Between the output bearing and the toothed ring of a robot joint's gear there is a gap of 11.5 mm, and the clamping force must cross it. Taking the bearing's rear face as datum, the outer ring to be pressed is Ø55 outside and about Ø41 inside, and the toothed ring begins at 11.5 mm. The gap lies in a housing bored Ø70. Twelve M3 screws on Ø62 run through, at about 2.3 kN each, with one Ø3 dowel on the same circle. Within the gap turn a Ø37 hub, up to 4.5 mm behind the datum, and a thin flexing gear cup, up to Ø50.8, whose wide part begins 5 mm behind the datum. The place is greased and closed. 300 pieces a year.

This ring only passes force, so its length matters more than its diameter. It is turned from aluminium 6061-T6 and drilled. At Ø69.9 it drops into the Ø70 bore with 0.1 mm of play and leaves the centring to bearing and toothed ring.

The bore has two steps. Over the cup it is Ø54, which leaves 1.6 mm all round for the flexing wall. In front, a lip 4 mm thick closes in to Ø48 and reaches over the bearing's outer ring. It ends 1 mm before the cup's wide part and stands well clear of the Ø37 hub.

Twelve screws give 27.6 kN. After the chamfers, the lip meets the bearing from Ø48.6 to Ø54.2, or 452 mm², so the pressure is 61 MPa, far below this alloy's yield.

Ø3.4 screw holes on Ø62 leave about 2.3 mm of wall on either side. The dowel's hole is Ø3.1, since the dowel needs only to bring the holes into line.

The part in FreeCAD (millimetres):

```python
"""Large gear spacer. The bearing's rear face is at z = 15.5, and the toothed ring begins at z = 27."""

import math
import FreeCAD as App
import Part
from FreeCAD import Vector

GEAR_BACK = 33
STACK_ANGLE = 15
STACK_DOWEL_HOLE = 3.1
CLEARANCE = {3: 3.4}

# The sizes of one cartridge, with the levels that follow from its gear and bearing.
gear_d, spline_t, cup_l, room_d = 70, 6, 14, 54
stack_pcd, stack_n = 62, 12
bearing, hub_t = (30, 55, 10), 3.5
cup_z, spline_z = GEAR_BACK - cup_l, GEAR_BACK - spline_t
bearing_back = cup_z - hub_t


def polar(r, angle, z=0):
    return Vector(r * math.cos(math.radians(angle)), r * math.sin(math.radians(angle)), z)


def circle(pcd, count, start=0):
    """The places of a bolt circle."""
    return [polar(pcd / 2, start + k * 360 / count) for k in range(count)]


def chamfered(corners):
    """The outline through (r, z) corners; a third number chamfers that corner."""
    points = []
    for before, corner, after in zip(corners[-1:] + corners, corners, corners[1:] + corners[:1]):
        if len(corner) == 2:
            points.append(corner)
            continue
        for other in (before, after):
            share = corner[2] / math.dist(corner[:2], other[:2])
            points.append(tuple(corner[i] + (other[i] - corner[i]) * share for i in (0, 1)))
    return points


def section(corners):
    """Half the section of a round piece, to be revolved about Z."""
    points = [Vector(r, 0, z) for r, z in chamfered(corners)]
    return Part.Face(Part.makePolygon(points + points[:1]))


def drilled(corners, *holes):
    """A turned piece with through holes: (places, diameter) for each kind."""
    piece = section(corners).revolve(Vector(0, 0, 0), Vector(0, 0, 1), 360)
    drills = [Part.makeCylinder(d / 2, 2 * GEAR_BACK, point) for points, d in holes for point in points]
    return piece.cut(drills)


lip, outside = bearing[1] / 2 - bearing[2] / 2 + 1.5, gear_d / 2 - 0.05
corners = [(lip, bearing_back, 0.3), (outside, bearing_back, 0.5), (outside, spline_z, 0.3), (room_d / 2, spline_z, 0.3),
           (room_d / 2, cup_z + 0.5), (lip, cup_z + 0.5, 0.3)]

stack_circle = circle(stack_pcd, stack_n, STACK_ANGLE)
# The place of the dowel's hole, on the screws' circle and midway between two of them.
stack_dowel = circle(stack_pcd, 1)

result = drilled(corners, (stack_circle, CLEARANCE[3]), (stack_dowel, STACK_DOWEL_HOLE))
Part.show(result)
```
